At the fan end of a small three-phase motor, one shield has to hold the rotor's second bearing, close the frame and carry the fan cowl. Set z = 0 at the frame joint, positive toward the fan.

The frame's bore is 110 mm, with four M5 screws on a 125 mm circle. The winding is 98 mm across and ends at z -2. The bearing, 35 x 11 mm, lies at z 3 to 14. Behind it a wave washer needs 2 mm and pushes it toward the drive end. A 26 x 7 mm shaft seal follows at z 16.5 to 23.5, put in from outside. The fan's disc, 116 mm across, turns from z 26.

The cowl is 137.6 mm across inside. Four radial M4 screws hold it at z 4, each 7 degrees beside an M5 screw, and reach in to a radius of 61 mm.

The rotor turns at 1,400 rpm with an air gap of 0.25 mm. The motor gets hosed: IP55. We make 20,000 a year.

For 20,000 a year I die-cast this shield in A380. The frame spigot and the bearing seat are turned in one chucking, because any error between them comes straight off the 0.25 mm air gap. The spigot is 109.96 mm across and 6 mm long, and carries a groove for a 2 mm O-ring.

The bearing seat is 13 mm deep: 11 mm for the bearing and 2 mm for the wave washer. The seal has its own 26 mm bore, open toward the fan. The boss ends at z 24, 2 mm short of the fan. The end wall round it is about 3.5 mm thick.

Four lugs, 8 mm thick, take the M5 screws. Beside them four more reach out to a radius of 68.6 mm, 0.2 mm inside the cowl, and are tapped M4 to a depth of 9.5 mm. The 7 degrees put each M4 axis 7.6 mm beside an M5 screw, which leaves 2.9 mm between the holes. In line, the two screws would meet.

The model, in build123d:

```python
"""Rear shield."""

from functools import cache
from math import atan, copysign, cos, degrees, radians, sin, sqrt, tan
from build123d import *

def ring(circle, count, start=0):
    """Places evenly spaced on a circle of that diameter."""
    return [(circle / 2 * cos(a), circle / 2 * sin(a)) for a in (radians(start + k * 360 / count) for k in range(count))]


def stepped(start, z, steps, end, lead=None, edge=0.5):
    """Turned outline: a face from diameter start at z, chamfered steps (diameter, to z), and a face to diameter end. The first may have a lead-in (rise, length)."""
    points = [(start / 2, z)]
    for d, to in steps:
        rise = d / 2 - points[-1][0]
        c, run = lead or [edge if abs(rise) > 2 * edge else abs(rise)] * 2
        points += [(d / 2 - copysign(c, rise), z), (d / 2, z + copysign(run, to - z)), (d / 2, to)]
        z, lead = to, None
    return list(dict.fromkeys((round(r, 4), round(h, 4)) for r, h in points + [(end / 2, z)]))


STOCK, BORE_STOCK = 0.5, 0.6  # on a cast face, on a cast diameter
SLIP = 0.04
PITCH = {3: 0.5, 4: 0.7, 5: 0.8, 6: 1, 8: 1.25, 16.66: 1.337, 20: 1.5}
CLEAR = {3: 3.4, 4: 4.5, 5: 5.5, 6: 6.6, 8: 9}
BORE_LEAD = (0.8, 0.8 / tan(radians(30)))
BEARINGS = {6010: (50, 80, 16), 7305: (25, 62, 17), 7206: (30, 62, 16), 6004: (20, 42, 12), 6001: (12, 28, 8), 6202: (15, 35, 11), 637: (7, 26, 9)}
BACK = Plane((0, 0, 0), (1, 0, 0), (0, 0, -1))
BARREL = 116
STATOR_D = 110
FRAME_TO = 145
LUG_CIRCLE = 125
LUG = 12
SHIELD_LUG = 8
SHIELD_SCREWS = ring(LUG_CIRCLE, 4)
MOTOR_SEAL = 26
REAR_BEARING = 3
WAVE_ROOM = 2
REAR_HEIGHT = 24
SHIELD_SPIGOT = 6
SHIELD_GROOVE = (STATOR_D - 3, 1.7, 2.65)
REAR_RIM = stepped(98, -SHIELD_SPIGOT, [(STATOR_D - SLIP, 0)], LUG_CIRCLE + LUG + 6)
REAR_BORE = stepped(46, REAR_BEARING, [(BEARINGS[6202][1], REAR_BEARING + BEARINGS[6202][2] + WAVE_ROOM), (MOTOR_SEAL, REAR_HEIGHT + 1)], MOTOR_SEAL - 4)
COWL_AT = 136
COWL_MOUTH = 140
COWL_GAUGE = 1.21
COWL_SCREW_AT, COWL_SCREW_ANGLE, COWL_THREAD = 13, -7, 9.5  # each screw passes just beside a shield bolt
COWL_SEAT = COWL_MOUTH / 2 - COWL_GAUGE - 0.2
COWL_SCREWS = [Plane((0, 0, 0), (0, 0, 1), (x, y, 0)) for x, y in ring(2, 4, COWL_SCREW_ANGLE)]


def lean(depth, inside=False):
    """How far a die-cast wall leans over its depth."""
    return sqrt(abs(depth)) / (5.8 if inside else 10)


def draft(depth, inside=False):
    return degrees(atan(lean(depth, inside) / abs(depth)))


def turned(outline):
    with BuildPart() as part:
        with BuildSketch(Plane.XZ):
            Polygon(*outline, align=None)
        revolve(axis=Axis.Z)
    return part.part


def rod(d, z0, z1, d1=None):
    return turned([(0, z0), (d / 2, z0), ((d1 or d) / 2, z1), (0, z1)])


def tube(bore, d, z0, z1):
    return turned([(bore / 2, z0), (d / 2, z0), (d / 2, z1), (bore / 2, z1)])


def boss(d, root, tip):
    """A cast boss, d across at its tip."""
    return rod(d, tip, root, d + 2 * lean(tip - root))


def core(d, mouth, floor):
    """A cast hole, d across at its mouth."""
    return rod(d, mouth, floor, d - 2 * lean(mouth - floor, True))


def skim(outline, way):
    """What the lathe takes off a casting, from the side way (+1 or -1)."""
    far = outline[0][1] + 3 * way
    return turned(outline + [(outline[-1][0], far), (outline[0][0], far)])


def tap_drill(d):
    return round(d - PITCH[d] + 0.01, 1)


def drill_depth(d, depth):
    return depth + 1.6 * PITCH[d]


def tapped(d, depth):
    r, floor = tap_drill(d) / 2, -drill_depth(d, depth)
    return turned([(0, 1), (d / 2, 1), (d / 2, -depth), (r, -depth), (r, floor), (0, floor - r / tan(radians(70)))])


def lead_in(d, z, way):
    """Outline of the cone at the mouth z of a bore, which looks toward way (+1 or -1)."""
    return [(d / 2 + BORE_LEAD[0], z), (d / 2, z - way * BORE_LEAD[1])]


def mouth(d, z, way):
    outline = lead_in(d, z, way)
    return turned([(0, z), *outline, (0, outline[-1][1])])


def at(shape, places=((0, 0),), on=Plane.XY):
    """Copies of a shape at places on a plane."""
    return [getattr(on, "location", on) * Pos(*place) * shape for place in places]


def around(shape, count, start=0):
    return [Rot(0, 0, start + k * 360 / count) * shape for k in range(count)]


def join(*features, mode=Mode.ADD):
    """Adds features, or lists of them, to the piece in hand."""
    add([one for feature in features for one in (feature if isinstance(feature, list) else [feature])], mode=mode)


def cut(*features):
    join(*features, mode=Mode.SUBTRACT)


def up(z):
    return Pos(0, 0, z)


def drafted(sketch, z0, z1, inside=False):
    """A cast wall or pocket that has the sketch's outline at z0 and narrows toward z1."""
    with BuildPart() as part:
        extrude(up(z0) * sketch.sketch, z1 - z0, taper=draft(z1 - z0, inside))
    return part.part


def panel(length, width, corner):
    with BuildSketch() as sketch:
        RectangleRounded(length, width, corner)
    return sketch


def clip_groove(d, z, width):
    return tube(d, d + 4, z, z + width)


def lug(z0, z1):
    """A bolt lug on +x."""
    with BuildSketch() as outline:
        with Locations((LUG_CIRCLE / 2, 0)):
            Circle(LUG / 2)
        Polygon((LUG_CIRCLE / 2, LUG / 2), (BARREL / 2 - 2.5, LUG / 2 + 0.6), (BARREL / 2 - 2.5, -LUG / 2 - 0.6), (LUG_CIRCLE / 2, -LUG / 2), align=None)
    return drafted(outline, z0, z1)


@cache
def rear_shield_casting():
    start, seat, floor = -SHIELD_SPIGOT - STOCK, REAR_BEARING - STOCK, REAR_BEARING + BEARINGS[6202][2] + WAVE_ROOM - STOCK
    cowl_lug = Pos(COWL_SEAT - 7, 0) * drafted(panel(14, 9, 1), -STOCK, SHIELD_LUG - 0.2)
    with BuildPart() as part:
        join(turned([(0, -STOCK), (BARREL / 2, -STOCK), (BARREL / 2 - 0.5, SHIELD_LUG), (49, 19), (20, 20), (17, REAR_HEIGHT), (0, REAR_HEIGHT)]),
             boss(STATOR_D + BORE_STOCK, 0, start), around(lug(-STOCK, SHIELD_LUG), 4), around(cowl_lug, 4, COWL_SCREW_ANGLE))
        cut(turned([(0, start), (51.7, start), (51.2, SHIELD_LUG), (46.5, 15.5), (22, 16.5), (21.2, seat), (0, seat)]),
            core(BEARINGS[6202][1] - BORE_STOCK, seat, floor), core(MOTOR_SEAL - BORE_STOCK, REAR_HEIGHT, floor), mouth(MOTOR_SEAL, REAR_HEIGHT, 1))
    return part.part


with BuildPart() as part:
    add(rear_shield_casting())
    cut(skim(REAR_RIM, -1), skim(REAR_BORE, -1), at(clip_groove(*SHIELD_GROOVE), on=BACK), at(rod(CLEAR[5], -1, SHIELD_LUG + 1), SHIELD_SCREWS),
        *[at(tapped(4, COWL_THREAD), [(COWL_AT + COWL_SCREW_AT - FRAME_TO, 0)], way.offset(COWL_SEAT)) for way in COWL_SCREWS])

result = part.part
```
